A robot's backpack holds its controller. This piece closes it from behind, and takes the blow when the robot falls on its back.

Heights are from the shoulder axis, depths back from the seam, widths from the middle.
- Tray: 96 mm wide, from height -43.3 to 23.5, with corner pillars up to 28. Posts for 2 mm screws at ±41.5, heights 19.5 and -36.8.
- A lead clamp at height -33 reaches 12.7 mm deep.
- Five flat leads, 30.4 mm wide together, run back at height -40.7. They lie on a tongue of the tray, 32.6 mm wide and 22.5 mm deep. The lid must come off with them in place.
- The pelvis turns below, up to height -44.4. It sweeps a radius of 55.5 mm about the waist axis, which stands 35.1 mm in front of the seam.
- A 1.8 mm hatch of 69 x 49 mm, centred at height -9.5, with a lip of 53.6 x 41.6 mm. Its 2 mm screws are at ±31, heights 11 and -27, with heads 1.7 mm high.
- 1,000 a year.

Falls ask for a tough shell, and the many bosses and wells for moulding, so it is ABS with 1.8 mm walls, drafted towards the seam.

The middle is 19.5 mm deep, which leaves 5 mm over the lead clamp. With the hatch and its screw heads on, it comes to 23 mm. I raise a 13 mm wide cheek at each side to 24 mm, so that a fall on a flat floor lands on the cheeks and not on the hatch. The cheeks reach down to height -51.5. Below the tray they start only 9.5 mm behind the seam, and so pass the pelvis by 1.3 mm.

The leads decide the lower edge. A slot 33 mm wide runs from height -37.5 right out to the rim, so the lid lifts off over them and the tray's tongue closes it. A hood covers them back to 22.5 mm.

The four lid screws sit at the bottom of scoops and wells, on 1.8 mm of floor near the seam, so short screws reach the posts. Four small notches in the side edges take a blade to lift the lid.

The model, in CadQuery:

```python
"""Backpack lid. z points back from the seam. Its screws sit at the bottom of the scoops and of two wells."""

import cadquery as cq
from math import radians, sin

PILOT = 1.6
CLEAR = 2.2
HEAD_ROOM = 4.2
DRAFT, FINE_DRAFT = 1, 0.5
WALL, THIN_WALL = 1.8, 1.5
BOSS_D = 4.4
TUBE_D = 6.6
PACK_HALF = 48
PACK_TOP = 23.5
PACK_LOW = -43.3
LID_DEEP, CHEEK_W, NOSE_CUT = 19.5, 13, 9.5
LID_SIDE = ((PACK_LOW, 0), (PACK_TOP, 0), (23.3, 11), (16, LID_DEEP), (-35, LID_DEEP), (-43.1, 11))
LID_STEPS = (((22, 12.6), (20.8, 12.7), (20.7, 14.2)), ((19.4, 15.6), (18.2, 15.7), (18.1, 17.2)))
CHEEK_SIDE = ((-51.5, 0), (28, 0), (27.8, 9), (18, 24), (-28, 24), (-39, 22), (-51.2, 13))
CHEEK_X = PACK_HALF - CHEEK_W / 2
SCOOP, SCOOP_Y = (8.4, 9), 21.5
POSTS = (19.5, -36.8)
HATCH_Y = -9.5
HATCH_WINDOW = (54, 42)
HATCH_SCREW_X, HATCH_SCREWS, HATCH_PILOT = 31, (11, -27), 6.8
LEG_SLOT = (33, -37.5)
OUTLET_DEEP = 22.5
PRY_NOTCH, PRY_NOTCHES, PRY_RIB, SEAM_BAND = (4, 1.5), (9, -28), (0.8, 1, 5), (0.4, 4)  # a rib on each side of a notch; the band runs along the lid's sides


def both(*points):
    """The points and their mirror images across the y axis."""
    return [(way * x, y) for x, y in points for way in (1, -1)]


def pegs(places, d, start, end, draft=FINE_DRAFT):
    """Round bosses or cored holes along z, d across at start and wider toward end."""
    grow = abs(end - start) * sin(radians(draft))
    peg = (
        cq.Workplane("XZ")
        .polyline([(0, start), (d / 2, start), (d / 2 + grow, end), (0, end)])
        .close()
        .revolve(360, (0, 0, 0), (0, 1, 0))
    )
    return cq.Workplane("XY").pushPoints(places).eachpoint(peg.val())


def block(places, size, start, end, draft=FINE_DRAFT):
    """A rib, pocket or notch along z at each place, of that size at start and wider toward end."""
    grow = 2 * abs(end - start) * sin(radians(draft))
    piece = (
        cq.Workplane(cq.Plane((0, 0, end), (1, 0, 0), (0, 0, start - end)))
        .rect(size[0] + grow, size[1] + grow)
        .extrude(abs(end - start), taper=draft)
    )
    return cq.Workplane("XY").pushPoints(places).eachpoint(piece.val())


def faceted(side, plan, inset=0):
    """A closed shell's body over z = 0 from its side view (y, z) and half its plan (x, z); inset gives the room inside."""
    below = -3 * WALL

    def view(plane, corners):
        face = cq.Workplane(plane).polyline(corners).close()
        if inset:
            face = face.offset2D(-inset, "intersection")
        return face.extrude(2 * PACK_HALF, both=True)

    side_view = view("YZ", [(side[0][0], below), (side[1][0], below), *side[1:], side[0]])
    plan_view = view("XZ", [(plan[0][0], below), *plan, *[(-x, z) for x, z in plan[::-1]], (-plan[0][0], below)])
    above = cq.Workplane("XY").box(4 * PACK_HALF, 4 * PACK_HALF, PACK_HALF, centered=(True, True, False))
    return side_view.intersect(plan_view).intersect(above)


PACK_POSTS = both(*[(CHEEK_X, y) for y in POSTS])


def pry_ribs():
    """On the side walls, from the seam back."""
    proud, wide, deep = PRY_RIB
    places = both(*[(PACK_HALF, y + way * (PRY_NOTCH[0] / 2 + wide)) for y in PRY_NOTCHES for way in (1, -1)])
    return block(places, (2 * proud, wide), deep, 0, DRAFT)


def lid_body(inset=0):
    """The middle and the two raised cheeks."""
    cheek = faceted(CHEEK_SIDE, ((CHEEK_W / 2, 0), (CHEEK_W / 2 - 0.4, 23), (CHEEK_W / 2 - 1.9, 24.5)), inset)
    return (
        faceted(LID_SIDE, ((CHEEK_X + inset, 30),), inset)
        .union(cheek.translate((CHEEK_X, 0, 0)))
        .union(cheek.translate((-CHEEK_X, 0, 0)))
    )


def nose_cut():
    return block([(0, PACK_LOW - 10)], (3 * PACK_HALF, 20), NOSE_CUT, 0, 0)


def leg_slot():
    return block([(0, LEG_SLOT[1] - 10)], (LEG_SLOT[0] - 0.2, 20), OUTLET_DEEP + 1, -1)


def pry_notches():
    return block(both(*[(PACK_HALF, y) for y in PRY_NOTCHES]), (2 * WALL + 1, PRY_NOTCH[0]), PRY_NOTCH[1], -1, 3 * DRAFT)


HATCH_HOLES = both(*[(HATCH_SCREW_X, y) for y in HATCH_SCREWS])

deep, hood_low, hood_top = CHEEK_SIDE[3][1], PACK_LOW + 0.5, LEG_SLOT[1] + THIN_WALL
inside = (
    cq.Workplane("XY")
    .union(block(both((CHEEK_X, SCOOP_Y + 1)), (SCOOP[0] + 2 * WALL, SCOOP[1] + 2 * WALL + 2), 0, deep))
    .union(block(both((CHEEK_X, PACK_LOW + WALL / 2 + 0.2)), (CHEEK_W - 1, WALL - 0.4), 0, deep))
    .union(pegs(PACK_POSTS[2:], TUBE_D, 0, deep))
    .union(pegs(HATCH_HOLES, BOSS_D, LID_DEEP - HATCH_PILOT - 1.2, LID_DEEP))
    .intersect(lid_body(WALL / 2))
)

window = (
    cq.Workplane("XY", origin=(0, HATCH_Y, LID_DEEP))
    .rect(*HATCH_WINDOW)
    .extrude(-WALL - 0.01)
    .edges("|Z")
    .fillet(2)
)

lid = (
    lid_body()
    .union(pry_ribs())
    .union(block(both((PACK_HALF, (PACK_TOP + PACK_LOW) / 2)), (2 * SEAM_BAND[0], PACK_TOP - PACK_LOW - 1), SEAM_BAND[1], 0, DRAFT))
    .union(block([(0, (hood_low + hood_top) / 2)], (LEG_SLOT[0] + 2 * THIN_WALL, hood_top - hood_low), OUTLET_DEEP, NOSE_CUT))  # hood over the leads' outlet
    .cut(lid_body(WALL))
    .union(inside)
    .cut(nose_cut())
    .cut(leg_slot())
    .cut(pry_notches())
    .cut(block(both((CHEEK_X, SCOOP_Y)), SCOOP, WALL, deep + 1))
    .cut(pegs(PACK_POSTS[2:], HEAD_ROOM, WALL, deep + 1))
    .cut(pegs(PACK_POSTS, CLEAR, -1, WALL + 1, 0))
    .cut(pegs(HATCH_HOLES, PILOT, LID_DEEP - HATCH_PILOT, LID_DEEP + 1, 0))
    .cut(window)
)
for corners in LID_STEPS:
    step = (
        cq.Workplane("YZ")
        .polyline([*corners, (corners[0][0], corners[2][1])])
        .close()
        .extrude(PACK_HALF - CHEEK_W, both=True)
    )
    lid = lid.cut(step)

result = lid
```
